- One of two bosses that hold the ends of a fixed 80 mm pin, on which the caster beam of a 20 t cart rocks by 2 degrees each way.
- Distances run along the pin from the middle of the beam. The boss sits in a 14 mm frame web centred at 400 mm.
- The rocking beam's thrust shim ends at 369 mm and wants 0.5 mm of play.
- At the rear end of the pin only, a 12 mm keeper plate lies against the boss's outer face at 429.5 mm. Two M12 bolts hold it, 26 mm either side of the pin's axis and 50 mm below it, and reach 18 mm into the boss.
- Load: up to 98 kN across the pin at one boss, plus thrust along it when a caster hits an obstacle.
- The pin must slide in by hand through both bosses, after the frame is welded. 120 a year.

The shim and the keeper fix both faces, so the boss is 60 mm long. That gives 98,000/(80 × 60) = 20 MPa on the pin, which is low for a joint that doesn't turn.

I make it 150 mm across. The keeper's bolts lie 56 mm from the axis, and this leaves about 12 mm of metal outside their threads. The threads are 22 mm deep for bolts that reach 18. The front boss is the same part, and its threads stay empty.

It's turned from S355 hollow bar, which welds well to the web and wastes little metal in the bore. The bore is finished at 80.3 mm before welding. The two bosses are then welded in on one mandrel, which keeps them in line without a boring machine that could reach through the frame. The 0.3 mm of play lets the pin slide through both. Edges have 1 mm chamfers to lead it in.

The model, in OpenSCAD:

```openscad
// Pivot boss. The origin is on the pin's axis at the outer face, 429.5 mm from the middle of the beam; z points outward and y down.

$fn = 192;

SIDES = [-1, 1];
PITCH = [[3, 0.5], [4, 0.7], [5, 0.8], [6, 1], [8, 1.25], [10, 1.5], [12, 1.75], [16, 2], [20, 2.5], [24, 3]];
LEAD_IN = 1;
PIN_D = 80;
PIN_PLAY = 0.3;
PIVOT_BOSS_D = 150;
PIVOT_BOSS_L = 60;
KEEPER_BOLT = [26, 50];
KEEPER_BOLT_DEPTH = 22;
eps = 0.01;


module drill(places, d, depth) {
    for (p = places)
        translate([p[0], p[1], -depth])
            cylinder(d = d, h = depth + eps);
}


// Blind threads, each drilled three pitches deeper.
module tap(places, d, depth) {
    pitch = lookup(d, PITCH);
    drill(places, d, depth);
    drill(places, d - pitch, depth + 3 * pitch);
}


// A ring from z0 to z1, with a lead-in on all four edges.
module ring(d, bore, z0, z1) {
    ro = d / 2;
    ri = bore / 2;
    rotate_extrude()
        polygon([
            [ri + LEAD_IN, z0],
            [ro - LEAD_IN, z0],
            [ro, z0 + LEAD_IN],
            [ro, z1 - LEAD_IN],
            [ro - LEAD_IN, z1],
            [ri + LEAD_IN, z1],
            [ri, z1 - LEAD_IN],
            [ri, z0 + LEAD_IN]
        ]);
}


KEEPER_HOLES = [for (s = SIDES) [s * KEEPER_BOLT[0], KEEPER_BOLT[1]]];

difference() {
    ring(PIVOT_BOSS_D, PIN_D + PIN_PLAY, -PIVOT_BOSS_L, 0);
    tap(KEEPER_HOLES, 12, KEEPER_BOLT_DEPTH);
}
```
